A swivel caster on a mobile machine base hangs from this hinged piece, and a pedal's cam presses it down to lift the machine. From the hinge axis, a 12.7 mm sleeve between cheeks 68.2 mm apart, the caster's M10 stem is 74 mm forward. With its trail, the wheel pushes up with 920 N as far as 98 mm out. The cam, in a pedal 34 mm wide, works on a face 12 mm below the hinge and presses with 2.7 kN at 33 mm. The pedal's own 12.7 mm sleeve lies 34 mm forward and 15 mm above. The piece must swing freely to 12° nose up and stop by itself near 4.5° nose down; a steel wall stands 13 mm behind the hinge, its top 30 mm below it. 10,000 a year, for indoor use.

Bending at the cam decides the section: 920 x 65 = 60 N m. A flat floor of 3.42 mm S355 would see about 510 MPa, so the plate is a channel with 15 mm flanges, which brings it to about 156 MPa. Flanges of that height still let it rise to 14.6° before they touch the pedal's sleeve. Toward the tip, where the moment falls, they drop to 9 mm.

At the back the flanges rise into hinge ears with 13.1 mm eyes, a running fit on the sleeve after coating. Each ear also runs down into a heel 35 mm below the hinge, which meets the wall at 4.5°. A relief separates heel and floor so that the fold doesn't tear.

A progressive die pierces and folds the plate. The two eyes are drilled afterwards, in line, because folding would shift them. It is powder coated.

The model, in OpenSCAD:

```openscad
// Swivel plate. A tapered channel, x forward from the hinge, its underside on z = 0.

$fn = 96;
eps = 0.01;

T = 3.42;
BEND_R = T;
BEND_OUT = BEND_R + T;
EDGE_R = 2;
PLATE_L = 96;
PLATE_W = 65;
PLATE_TAPER = 4;
PLATE_DROP = 12;  // from the hinge down to the face that the cam works on
EAR_R = 12;
EAR_H = 31;
EAR_TO = 32;
FLOOR_FROM = 12;
EAR_RELIEF = 4;
FLANGE_H = 15;
FLANGE_TO = 55;
FLANGE_TIP_H = 9;
HEEL_DROP = 35;  // each ear runs down into a heel, which meets the steel wall behind the hinge
HEEL_W = 9;
STOP_TILT = 4.5;  // nose down, with the heels on the wall
STEM_AT = 74;
STEM_HOLE = 10.5;
HINGE_AT = 13;
PIVOT_HOLE = 13.1;  // the hinge eyes; a greased running fit on the sleeve after the powder coat
HEEL_BACK = HINGE_AT - (HEEL_DROP - EDGE_R) * sin(STOP_TILT) - T * sin(PLATE_TAPER);
EYE_Z = T + PLATE_DROP;
PLATE_FLANGE = [
    [FLOOR_FROM, BEND_OUT],
    [FLOOR_FROM, BEND_OUT + EDGE_R, 1.9],
    [FLOOR_FROM - EAR_RELIEF, BEND_OUT + EDGE_R, 1.9],
    [FLOOR_FROM - EAR_RELIEF, 0, 10],
    [HEEL_W - HEEL_BACK, EYE_Z - HEEL_DROP, EDGE_R],
    [-HEEL_BACK, EYE_Z - HEEL_DROP, EDGE_R],
    [-EAR_R, EAR_H, EAR_R],
    [EAR_R, EAR_H, EAR_R],
    [EAR_TO, FLANGE_H, EAR_R],
    [FLANGE_TO, FLANGE_H],
    [PLATE_L, FLANGE_TIP_H, EDGE_R],
    [PLATE_L, BEND_OUT]
];

function xy(p) = [p[0], p[1]];
function unit(v) = v / norm(v);
function arc(centre, r, from, sweep) =
    let (n = max(1, ceil($fn * abs(sweep) / 360)))
    [for (i = [0:n]) centre + r * [cos(from + sweep * i / n), sin(from + sweep * i / n)]];

// The arc that rounds corner p, between its neighbours before and after.
function rounded(before, p, after, r) =
    let (
        u = unit(before - p),
        v = unit(after - p),
        half = acos(u * v) / 2,
        centre = p + unit(u + v) * r / sin(half),
        start = p + u * r / tan(half) - centre,
        turn = sign(cross(-u, v))
    )
    arc(centre, r, atan2(start[1], start[0]), turn * (180 - 2 * half));

// A face through the points, with the corners rounded that have a radius.
module outline(points) {
    n = len(points);
    polygon([
        for (i = [0:n - 1])
            let (p = points[i])
            each len(p) == 3
                ? rounded(xy(points[(i + n - 1) % n]), xy(p), xy(points[(i + 1) % n]), p[2])
                : [p]
    ]);
}

// A point in plan where the swivel plate's floor turns up into its flange.
function flange_root(along) = [
    along * cos(PLATE_TAPER) - BEND_OUT * sin(PLATE_TAPER),
    PLATE_W / 2 - along * sin(PLATE_TAPER) - BEND_OUT * cos(PLATE_TAPER)
];

tail = flange_root(FLOOR_FROM);
tip = flange_root(PLATE_L);

module floor_plate() {
    linear_extrude(T)
        polygon([[tail[0], -tail[1]], [tip[0], -tip[1]], tip, tail]);
}

// The ends of the bend run eps into the floor and the flange.
module bend() {
    translate([FLOOR_FROM, -BEND_OUT, BEND_OUT])
        rotate([0, 90, 0])
            linear_extrude(PLATE_L - FLOOR_FROM)
                polygon(concat(
                    [[BEND_R, -eps], [BEND_OUT, -eps]],
                    arc([0, 0], BEND_OUT, 0, 90),
                    [[-eps, BEND_OUT], [-eps, BEND_R]],
                    arc([0, 0], BEND_R, 90, -90)
                ));
}

module flange() {
    rotate([90, 0, 0])
        linear_extrude(T)
            outline(PLATE_FLANGE);
}

module stem_hole() {
    translate([STEM_AT, 0, 0])
        cylinder(d = STEM_HOLE, h = 2 * PLATE_W, center = true);
}

module pivot_hole() {
    translate([0, 0, EYE_Z])
        rotate([90, 0, 0])
            cylinder(d = PIVOT_HOLE, h = 2 * PLATE_W, center = true);
}

difference() {
    union() {
        floor_plate();
        for (side = [0, 1])
            mirror([0, side, 0])
                translate([0, PLATE_W / 2, 0])
                    rotate([0, 0, -PLATE_TAPER]) {
                        bend();
                        flange();
                    }
    }
    stem_hole();
    pivot_hole();
}
```
